Design the fork that joins a balancer's pull rod to a lug on a robot's lower arm.

The datum is the pin's axis. The lug is 30 mm wide with a 48 mm radius, and holds a bearing for a 30 mm pin. It grows out of a round hub, 272 mm across, whose surface is 42 mm from the pin's axis, with a 10 mm fillet at the root. As the arm moves, the rod swings from 63 degrees on one side of the hub's outward radius to 103 degrees on the other. The fork must not touch hub or fillet.

The rod is 40 mm across. Its end face lies 99 mm behind the pin's axis and has an M20 thread for a screw with a head 30 mm across and 20 high. The pin has a 58 mm flange, held by three M5 screws on a 44 mm circle. The pull reaches 32 kN. 360 forks a year.

A simple block with one slot suits milling from C45 bar; a forging die would not pay at 360 a year.

The front is rounded to 30 mm about the pin. That leaves 12 mm to the hub in front. At 103 degrees the straight side comes closest: 178 x sin 103° - 30 - 136 = 7 mm from the hub, and about 1.5 mm from the fillet. The slot is 34 mm wide, 2 mm clear of the lug on each side, and 60 mm deep from the pin, 12 mm beyond the lug's radius.

Each cheek is 15 mm thick and 60 high. Beside the 30 mm pin bore the two leave 2 x 15 x 30 = 900 mm², so 32 kN gives 36 N/mm². One cheek has the three M5 threads that keep the pin in.

The rod sits 6 mm deep in the back face. Its screw goes in through the slot, which is wide enough for the head, into a 33 mm counterbore. That leaves 19 mm of steel between head and rod.

The part in build123d (millimetres):

```python
"""Fork."""

import math
from collections import namedtuple
from build123d import *

LEAD_IN = 0.8
PITCH = {3: 0.5, 4: 0.7, 5: 0.8, 6: 1, 8: 1.25, 10: 1.5, 12: 1.75, 16: 2, 20: 2.5}
CORE_DRILL = {3: 2.5, 4: 3.3, 5: 4.2, 6: 5, 8: 6.8, 10: 8.5, 12: 10.2, 16: 14, 20: 17.5}
CLEAR = {3: 3.4, 4: 4.5, 5: 5.5, 6: 6.6, 8: 9, 10: 11, 12: 13.5, 16: 17.5, 20: 22}
SINK = {5: 11.2, 8: 17.92, 12: 26.88}  # countersinks for ISO 10642
POINT = 0.5 / math.tan(math.radians(59))  # length of a drill's point, in diameters
X = Vector(1, 0, 0)
Z = Vector(0, 0, 1)


def polar(r, angle, about=(0, 0)):
    return about[0] + r * math.cos(math.radians(angle)), about[1] + r * math.sin(math.radians(angle))


def circle_of(r, count, start=None, about=(0, 0)):
    """Points on a pitch circle; unless told, they straddle the axes."""
    return [polar(r, (180 / count if start is None else start) + 360 * k / count, about) for k in range(count)]


def at_z(points, z):
    return [Vector(x, y, z) for x, y in points]


def run_offs(wheels):
    """The angle at which a belt leaves each of its circles."""
    return [math.degrees(math.atan2(b[1] - a[1], b[0] - a[0]) - math.acos((a[2] - b[2]) / math.dist(a[:2], b[:2]))) for a, b in zip(wheels, [*wheels[1:], wheels[0]])]


def belt(wheels):
    """An outline drawn anticlockwise round circles (x, y, r); r < 0 is a hollow corner, r = 0 a sharp one."""
    normals, edges = run_offs(wheels), []
    for k, (wheel, ahead) in enumerate(zip(wheels, [*wheels[1:], wheels[0]])):
        r, come, go = wheel[2], normals[k - 1], normals[k]
        if r:
            wrap = (go - come) % 360 if r > 0 else -((come - go) % 360)
            edges.append(Edge.make_three_point_arc(*(polar(r, come + wrap * f, wheel) for f in (0, 0.5, 1))))
        edges.append(Edge.make_line(polar(r, go, wheel), polar(ahead[2], go, ahead)))
    return Face(Wire(edges))


def oblong(x0, x1, y0, y1, r):
    return [(x0 + r, y0 + r, r), (x1 - r, y0 + r, r), (x1 - r, y1 - r, r), (x0 + r, y1 - r, r)]


def broken(profile):
    """The corners of a half section (r, z); a third size chamfers that corner."""
    points = []
    for before, corner, after in zip([profile[-1], *profile], profile, [*profile[1:], profile[0]]):
        if len(corner) < 3:
            points.append(corner)
        else:
            points += [tuple(c + (n - c) * corner[2] / math.dist(corner[:2], near[:2]) for c, n in zip(corner[:2], near[:2])) for near in (before, after)]
    return points


def spun(profile, at=(0, 0, 0), way=Z, rounds=()):
    """A half section (r, z) revolved about the line through at along way; rounds: (corner's number, radius)."""
    section = Face(Wire.make_polygon([(r, 0, z) for r, z in broken(profile)]))
    for k, radius in rounds:
        section = section.fillet_2d(radius, [section.vertices().sort_by_distance((profile[k][0], 0, profile[k][1]))[0]])
    return Solid.revolve(section, 360, Axis.Z).moved(Plane(at, z_dir=way).location)


def tube(r0, r1, z0, z1, edge=0):
    """Half section of a ring or rod with chamfered ends."""
    outer, inner = ((edge,) if edge else ()), ((edge,) if edge and r0 else ())
    return [(r0, z0, *inner), (r1, z0, *outer), (r1, z1, *outer), (r0, z1, *inner)]


Holes = namedtuple("Holes", "name kind at way d depth fine", defaults=(0,))  # fine: the pitch of a fine thread
Seat = namedtuple("Seat", "name at way d depth fit island stretch", defaults=(False, 0, None))


def pitch_of(holes):
    return holes.fine or PITCH.get(holes.d, 0)


def core_of(holes):
    return holes.d - holes.fine if holes.fine else CORE_DRILL.get(holes.d, 0)


def drilled_depth(holes):
    return holes.depth + {"tapped": math.ceil(2.5 * pitch_of(holes)), "reamed": 2}.get(holes.kind, 0)


def cutter(feature, at):
    r, depth = feature.d / 2, feature.depth
    if isinstance(feature, Seat):
        if feature.stretch:
            ends = [(-feature.stretch.length, 0, r), (feature.stretch.length, 0, r)]
            return Solid.extrude(Plane(at, x_dir=feature.stretch, z_dir=feature.way) * belt(ends), feature.way * depth)
        if feature.island:
            return spun([(feature.island / 2, 0), (r, 0), (r, depth), (feature.island / 2, depth)], at, feature.way)
        mouth = [(r + LEAD_IN, 0), (r, LEAD_IN)] if feature.fit else [(r, 0)]
        return spun([(0, 0), *mouth, (r, depth), (0, depth)], at, feature.way)
    if feature.kind == "sunk":
        sink, r = SINK[feature.d] / 2, CLEAR[feature.d] / 2
        return spun([(0, 0), (sink, 0), (r, sink - r), (r, depth), (0, depth)], at, feature.way)
    if "through" in feature.kind:
        return spun(tube(0, r, 0, depth), at, feature.way)
    core, bottom = {"tapped": core_of(feature) / 2, "reamed": r - 0.03}.get(feature.kind, r), drilled_depth(feature)
    step = [(r, depth), (core, depth)] if core < r else []
    return spun([(0, 0), (r, 0), *step, (core, bottom), (0, bottom + 2 * core * POINT)], at, feature.way)


def machine(features):
    """Cuts the seats and holes into the part that is being built."""
    for kind in (Seat, Holes):
        if cutters := [cutter(feature, at) for feature in features if isinstance(feature, kind) for at in feature.at]:
            add(cutters, mode=Mode.SUBTRACT)


LUG_W = 30
ROD_D = 40
SLIP = 0.015
FORK_BACK, FORK_THROAT, FORK_R, FORK_HALF, FORK_GAP, FORK_CORNER, FORK_BOLT_R = -105, -60, 30, 32, LUG_W + 4, 8.5, 22
ROD_SEAT = 6
FORK_FEATURES = [
    Seat("pin bore", [Z * FORK_HALF], -Z, 30, 2 * FORK_HALF, fit=True),
    Holes("pin screws", "tapped through", at_z(circle_of(FORK_BOLT_R, 3, 0), FORK_HALF), -Z, 5, FORK_HALF - FORK_GAP / 2),
    Seat("rod seat", [X * FORK_BACK], X, ROD_D + 2 * SLIP, ROD_SEAT, fit=True),
    Holes("rod screw", "through", [X * (FORK_BACK + ROD_SEAT)], X, CLEAR[20], 19),
    Seat("counterbore", [X * (FORK_THROAT + FORK_CORNER)], -X, 33, 20 + FORK_CORNER),
]

with BuildPart() as fork:
    extrude(belt([(FORK_BACK, -FORK_R, 0), (0, 0, FORK_R), (FORK_BACK, FORK_R, 0)]), FORK_HALF, both=True)
    extrude(Plane.XZ * belt(oblong(FORK_THROAT, 60, -FORK_GAP / 2, FORK_GAP / 2, FORK_CORNER)), FORK_R + 1, both=True, mode=Mode.SUBTRACT)
    machine(FORK_FEATURES)

result = fork.part
```
